The battery in our glider is rolled by an acetal gear: 72 teeth, module 1.5, 20°, 10 mm wide. Two equal small gears mesh with it at 67.5 mm centres. One is driven by a worm motor, the other turns an encoder. Design that small gear; 24 a year.

Both shafts are 8 mm with a flat 3 mm from the centre, and end 21 mm behind the bulkhead on which they are mounted. The large gear lies between 10 and 20 mm from that bulkhead. Keep 1 mm off the bulkhead. Round the shafts, screw heads stand up to 4 mm high on it, the nearest 11.25 mm from a shaft's centre.

The motor gives 2.5 N m, and about 4 N m at stall. The acetal swells when hot, so the mesh needs play, but the roll angle should stay good to about half a degree. Dry hull, slow and occasional motion.

The centres fix the tooth count: 2 x 67.5/1.5 − 72 = 18, just enough for full 20° teeth without undercut.

The teeth are 12 mm wide, 1 mm over the large gear on each side, so end play costs no contact. At 2.5 N m a tooth takes 185 N, about 40 MPa in bending, and some 65 MPa at stall. Brass bears that, cuts cleanly and runs well on acetal.

Teeth are cut 0.2 mm thin. With a large gear cut the same, the mesh has 0.4 mm of play, or 0.4° of roll.

A hub, 20 mm across and 8 mm long, faces the bulkhead and carries an M4 set screw for the shaft's flat. It is smaller than the 23.25 mm root circle, so the hob runs out freely over it, and it clears the nearest screw heads by 1.25 mm. Blank and 8 mm bore are turned and reamed before hobbing.

The part in OpenSCAD (millimetres):

```openscad
/* Pinion. z = 0 is the toothed end, level with the shaft's end and 21 mm from the bulkhead; z points toward the bulkhead. */

$fn = 96;

MODULE = 1.5;
PINION_TEETH = 18;
BACKLASH = 0.2;
PINION_W = 12;
HUB_D = 20;
HUB_L = 8;
SHAFT_D = 8;
EPS = 0.01;

function polar(r, angle) = r * [cos(angle), sin(angle)];

// Points on the arc from a through b to c, in n steps.
function arc(a, b, c, n = 8) =
    let (
        u = b - a,
        v = c - a,
        uu = u * u,
        vv = v * v,
        centre = a + [v.y * uu - u.y * vv, u.x * vv - v.x * uu] / (2 * cross(u, v)),
        p = a - centre,
        q = c - centre,
        start = atan2(p.y, p.x),
        sweep = atan2(cross(p, q), p * q)
    )
    [for (i = [0:n]) centre + polar(norm(p), start + sweep * i / n)];

// Involute spur teeth of 20 degrees, the first one on +x.
module gear_shape(teeth) {
    pitch_r = MODULE * teeth / 2;
    angle = 20;
    base = pitch_r * cos(angle);
    root = pitch_r - 1.25 * MODULE;
    tip = pitch_r + MODULE;
    middle_r = (root + tip) / 2;
    step = 360 / teeth;
    n = 4;

    function involute(a) = tan(a) * 180 / PI - a;
    function half(r) =
        (PI * MODULE / 2 - BACKLASH) / (2 * pitch_r) * 180 / PI
        + involute(angle) - involute(acos(min(base / r, 1)));
    function flank(middle, side, radii) =
        let (p = [for (r = radii) polar(r, middle + side * half(r))])
        arc(p[0], p[1], p[2]);

    polygon([
        for (k = [0:teeth - 1])
            let (middle = step * k)
            each concat(
                flank(middle, -1, [root, middle_r, tip]),
                [for (i = [1:n - 1]) polar(tip, middle + half(tip) * (2 * i / n - 1))],
                flank(middle, 1, [tip, middle_r, root]),
                [for (i = [1:n - 1])
                    polar(root, middle + half(root) + (step - 2 * half(root)) * i / n)]
            )
    ]);
}

module set_screw_holes(heights) {
    for (z = heights)
        translate([0, 0, z])
            rotate([0, 90, 0])
                cylinder(d = 4, h = HUB_D / 2 + EPS);
}

module pinion() {
    difference() {
        union() {
            linear_extrude(PINION_W)
                gear_shape(PINION_TEETH);
            translate([0, 0, PINION_W - EPS])
                cylinder(d = HUB_D, h = HUB_L + EPS);
        }
        translate([0, 0, -EPS])
            cylinder(d = SHAFT_D, h = PINION_W + HUB_L + 2 * EPS);
        set_screw_holes([PINION_W + HUB_L / 2]);
    }
}

pinion();
```
